Two of these carry the mitre gears that take the drive round the corner in a robot's wrist. One has a belt pulley on its outer end, the other a reducer's wave generator. One design must serve both, 1,000 a year. Distances are from the gears' common apex.
- Nothing within 8 mm of the apex.
- Mitre gear: bore 10, from 11 to 22 mm, with an M3 set screw at 19.5 mm.
- Ball bearings 10 × 22 × 6 at 24 and 50 mm, with a spacer between them and 2 mm shims outside them. Gear, shims, spacer and bearings must be clamped as one stack.
- Pulley or generator: bore 8, from 74 mm, driven by a 3 × 3 × 10 key. The generator's 2 mm end web starts at 88 mm and has a hole for an M3 screw.
- Peak torque 0.8 N m at up to 6,000 rpm. The belt pulls sideways with 150 N at 87 mm.

The gear must not shift along the shaft, or the mesh changes. A Ø13 collar, from 9 to 11 mm, stops it at the apex end. A thin M10 × 0.75 nut at 58 mm pulls gear, shims, bearings and spacer against that collar. The fine thread keeps more of the Ø10 core, and every part of the stack slides on from the outer end.

At 64.5 mm the shaft steps down to Ø8 for pulley or generator, and ends at 88 mm. There the belt's pull bends it with 150 N × 23 mm / 50 mm³ = 69 MPa, and about as much at the key slot. C45 takes this unhardened, since no seal or roller runs on the shaft itself.

A flat 0.5 mm deep gives the gear's set screw a seat and keeps its burr below the bore. The key slot is centred at 75 mm. An M3 thread in the end, 7 mm deep, draws the generator on, and the pulley's shaft simply leaves it empty. It is turned against a centre, then milled and tapped.

CAD program (build123d, mm):

```python
"""Bevel shaft."""

import math
from types import SimpleNamespace as Sizes
from build123d import *

LEAD = 0.5
FIT = 0.02
MOTOR_40 = Sizes(frame=40, length=108, ear=5, pilot=30, pcd=46, screw=4, shaft=8, reach=25, key=3, end=0, rotor=20)
BEVEL = Sizes(module=1.5, teeth=20, face=6, front=11, back=22, bearings=(24, 50), journal=10, shim=2, nut=58, end=8, tip=88, flat=0.5, set_screw=19.5, key=(3, 10), key_z=75, web=2, seal=(14, 20, 5))
ADD = Mode.ADD
CUT = Mode.SUBTRACT


def polar(r, angle):
    return r * math.cos(math.radians(angle)), r * math.sin(math.radians(angle))


def grid(x, y, at=(0, 0)):
    return [(at[0] + i * x / 2, at[1] + j * y / 2) for i, j in ((1, 1), (-1, 1), (-1, -1), (1, -1))]


def outline(points):
    """A polygon; a third number rounds that corner."""
    corners = []
    if sum(a[0] * b[1] - a[1] * b[0] for a, b in zip(points, [*points[1:], points[0]])) < 0:
        points = points[::-1]
    for before, here, after in zip([points[-1], *points], points, [*points[1:], points[0]]):
        p, r = Vector(*here[:2]), here[2] if len(here) > 2 else 0
        a, b = (Vector(*before[:2]) - p).normalized(), (Vector(*after[:2]) - p).normalized()
        half = math.radians(a.get_angle(b)) / 2
        corners.append((p + a * (r / math.tan(half)), p + (a + b).normalized() * (r / math.sin(half) - r), p + b * (r / math.tan(half))) if r > 0 else (p, None, p))
    edges = []
    for (start, middle, end), following in zip(corners, corners[1:] + corners[:1]):
        edges += [Edge.make_three_point_arc(start, middle, end)] if middle else []
        edges += [Edge.make_line(end, following[0])] if (end - following[0]).length > 1e-6 else []
    return Face(Wire(edges))


def wrap(circles, inset=0):
    """The outline of a band laid anticlockwise round circles (x, y, r); a negative r is a hollow."""
    circles = [(Vector(x, y), r - inset) for x, y, r in circles]
    pairs = list(zip(circles, circles[1:] + circles[:1]))
    normals = [math.atan2((b - a).Y, (b - a).X) - math.acos((ra - rb) / (b - a).length) for (a, ra), (b, rb) in pairs]
    on = lambda centre, r, angle: centre + Vector(math.cos(angle), math.sin(angle)) * r
    edges = []
    for k, ((a, ra), (b, rb)) in enumerate(pairs):
        sweep = math.copysign(1, ra) * (math.copysign(1, ra) * (normals[k] - normals[k - 1]) % math.tau)
        edges += [Edge.make_three_point_arc(on(a, ra, normals[k - 1]), on(a, ra, normals[k - 1] + sweep / 2), on(a, ra, normals[k])),
                  Edge.make_line(on(a, ra, normals[k]), on(b, rb, normals[k]))]
    return Face(Wire(edges))


def oblong(w, h, r=0, at=(0, 0)):
    return outline([(*p, r) for p in grid(w, h, at)])


def prism(face, z0, z1, at=Plane.XY, draft=0, edge=0):
    """A face drawn from z0 to z1 of a plane; it narrows by the draft, and its far edge is rounded."""
    rise = (0, 0, abs(z1 - z0))
    solid = Solid.extrude_taper(face, rise, draft) if draft else Solid.extrude(face, rise)
    if edge:
        solid = solid.fillet(edge, solid.faces().sort_by(Axis.Z)[-1].edges())
    return (solid if z1 > z0 else solid.mirror(Plane.XY)).moved(at.location * Pos(0, 0, z0))


def pad(face, z0, z1, at=Plane.XY, draft=0, edge=0, mode=ADD):
    add(prism(face, z0, z1, at, draft, edge), mode=mode)


def turn(profile, at=Plane.XY, mode=ADD):
    """A profile of (radius, z) revolved about the plane's z."""
    revolve(outline(profile).moved(at.location * Plane.XZ.location), Axis(at.origin, at.z_dir), mode=mode)


def holes(points, d, z0, z1, at=Plane.XY, mode=CUT):
    add([Solid.make_cylinder(d / 2, abs(z1 - z0), Plane((x, y, min(z0, z1)))).moved(at.location) for x, y in points], mode=mode)


def radial(angle, r, z):
    """A plane that looks outward from the z axis."""
    return Plane((*polar(r, angle), z), (0, 0, 1), (*polar(1, angle), 0))


def key_top(motor):
    return (motor.shaft - FIT) / 2 + 0.4 * motor.key  # DIN 6885


BEVEL_THREAD_END = BEVEL.nut + 6.5


def bevel_shaft_profile():
    r, end = BEVEL.journal / 2, (BEVEL.end - FIT) / 2
    return [(0, BEVEL.front - 2), (6.5, BEVEL.front - 2), (6.5, BEVEL.front), (r, BEVEL.front), (r, BEVEL_THREAD_END - 0.6), (r - 0.6, BEVEL_THREAD_END),
            (end, BEVEL_THREAD_END), (end, BEVEL.tip - LEAD), (end - LEAD, BEVEL.tip), (0, BEVEL.tip)]


BEVEL_FLAT, END_THREAD = (BEVEL.set_screw - 2.5, BEVEL.set_screw + 2.5), 7
KEY_SEAT = radial(0, key_top(MOTOR_40) - BEVEL.key[0], BEVEL.key_z)


def key_outline(inset=0):
    w, length = BEVEL.key
    return wrap([(way * (length - w) / 2, 0, w / 2) for way in (-1, 1)], inset)


with BuildPart() as shaft:
    turn(bevel_shaft_profile())
    pad(oblong(4, BEVEL.journal, at=(BEVEL.journal / 2 - BEVEL.flat + 2, 0)), *BEVEL_FLAT, mode=CUT)
    pad(key_outline(), 0, BEVEL.key[0], KEY_SEAT, mode=CUT)
    holes([(0, 0)], 3, BEVEL.tip, BEVEL.tip - END_THREAD)

result = shaft.part
```
